We need the pressure housing of a vortex tube: air at up to 10.3 bar enters at its side, and everything else in the tube mounts to it. Datum: its lower lip, upward positive.

- Base: bore 28 from height 12 to 26.5, then 26 up to a ledge at 38. Through the ledge, up to 46, runs a keyhole 19.2 x 23, its long side in line with the air inlet. The inlet is an 8 mm hole at 22. The bore's mouth and step have 20 degree ramps.
- The body goes in from below and is pulled against the ledge with up to 2.1 kN.
- Nozzle piece: flange 21.92 across, from 15 to 17, with an O-ring sealing under it; its top seals on a flat face at 27.
- End cap: M24 x 1, thread from 2 to 8.5, tightened on the lip.
- Hot tube: 14 outside, 11 bore, its foot at 34, joined for good, up to 130 °C.

Both sides of the inlet must seal to the base. Volume: 1,500 a year.

Stainless 304 stands damp air and furnace brazing, so the tube goes into a 12 mm deep socket with a 0.03 mm gap all round. Over some 528 mm² of joint, 2.1 kN is about 4 MPa.

Two O-ring grooves, at 15.5 and 31.5, straddle the inlet. Each leaves 1.2 mm for a 1.5 mm cord, a 20% squeeze. The upper diameter is 26, so its ring passes the base's inlet hole freely. The price is a downward load of (28² − 26²) x π/4 x 1.03 = 87 N, far below the clamp.

Flats 19 mm apart fit the keyhole and take the cap's tightening torque, there or in a spanner. The 8 mm inlet is drilled right through, so the body fits either way round.

Seat, 22 mm bore and thread are turned in one chucking, to keep the nozzle piece square. Under the lower groove 1.8 mm of wall remains: 1.03 x 11/1.8 = 6.3 MPa.

The model, in build123d:

```python
"""Vortex body."""

from build123d import *

PORT_Z = 22
EDGE = 0.3
LEAD_IN = 0.5
FIT = 0.08
SLIP = 0.2
BODY_D, UPPER_D, STEP_Z = 28, 26, 26.5  # the bore narrows so that the upper O-ring passes the inlet freely
KEY_Z, KEY_D, KEY_AF = 38, 22, 19  # the vortex body's flats take a spanner, and key it in the base
BASE_TOP = 46
INLET_D = 8
PLENUM_D, PLENUM_TOP = 22, 27  # its top is the nozzle piece's seat
CAP_THREAD, CAP_THREAD_L, UNDERCUT_D, UNDERCUT_W = 24, 9, 24.4, 2
RING_DEPTH = 1.2
RING_W = 2
LOWER_RING_Z = 15.5
UPPER_RING_Z = 31.5
GLANDS = ((BODY_D, LOWER_RING_Z), (UPPER_D, UPPER_RING_Z))
HOT_D = 14
HOT_BORE = 11
BRAZE_L = 12
BRAZE_GAP = 0.06
HOT_Z = BASE_TOP - BRAZE_L
UPWARD = (Align.CENTER, Align.CENTER, Align.MIN)


def boss(d, bottom, top, mode=Mode.ADD):
    with Locations((0, 0, bottom)):
        Cylinder(d / 2, top - bottom, align=UPWARD, mode=mode)


def bore(d, bottom, top):
    boss(d, bottom, top, Mode.SUBTRACT)


def ring(outer, inner, height):
    with BuildPart() as piece:
        with BuildSketch():
            Circle(outer / 2)
            Circle(inner / 2, mode=Mode.SUBTRACT)
        extrude(amount=height)
    return piece.part


def rims(piece, *circles):
    """The round edges at the given (diameter, height) pairs."""
    return [edge for edge in piece.edges().filter_by(GeomType.CIRCLE) for d, z in circles
            if abs(edge.radius - d / 2) < 0.001 and (edge.arc_center - Vector(0, 0, z)).length < 0.001]


def side(d, z, angle=0):
    """A place on a cylinder with z pointing outward; angle 0 is the port's side."""
    return Rot(0, 0, angle) * Pos(0, -d / 2, z) * Rot(90, 0, 0)


with BuildPart() as body:
    boss(BODY_D - FIT, 0, STEP_Z - SLIP)
    boss(UPPER_D - FIT, 0, KEY_Z)
    boss(KEY_D, KEY_Z, BASE_TOP)
    for d, z in GLANDS:
        with Locations((0, 0, z - RING_W / 2)):
            add(ring(d, d - 2 * RING_DEPTH, RING_W), mode=Mode.SUBTRACT)
    bore(CAP_THREAD, 0, CAP_THREAD_L)
    bore(UNDERCUT_D, CAP_THREAD_L, CAP_THREAD_L + UNDERCUT_W)
    bore(PLENUM_D, 0, PLENUM_TOP)
    bore(HOT_BORE, PLENUM_TOP, HOT_Z)
    bore(HOT_D + BRAZE_GAP, HOT_Z, BASE_TOP)
    chamfer(rims(body, (BODY_D - FIT, 0), (PLENUM_D, CAP_THREAD_L + UNDERCUT_W)), EDGE)
    chamfer(rims(body, (UPPER_D - FIT, KEY_Z), (KEY_D, BASE_TOP), (HOT_D + BRAZE_GAP, BASE_TOP)), LEAD_IN)
    with Locations([(x * (KEY_AF + KEY_D) / 2, 0, KEY_Z) for x in (-1, 1)]):
        Box(KEY_D, KEY_D, BASE_TOP - KEY_Z, align=UPWARD, mode=Mode.SUBTRACT)
    with Locations(side(BODY_D, PORT_Z)):  # right through, so that the body fits either way round
        Hole(INLET_D / 2, BODY_D)

result = body.part
```
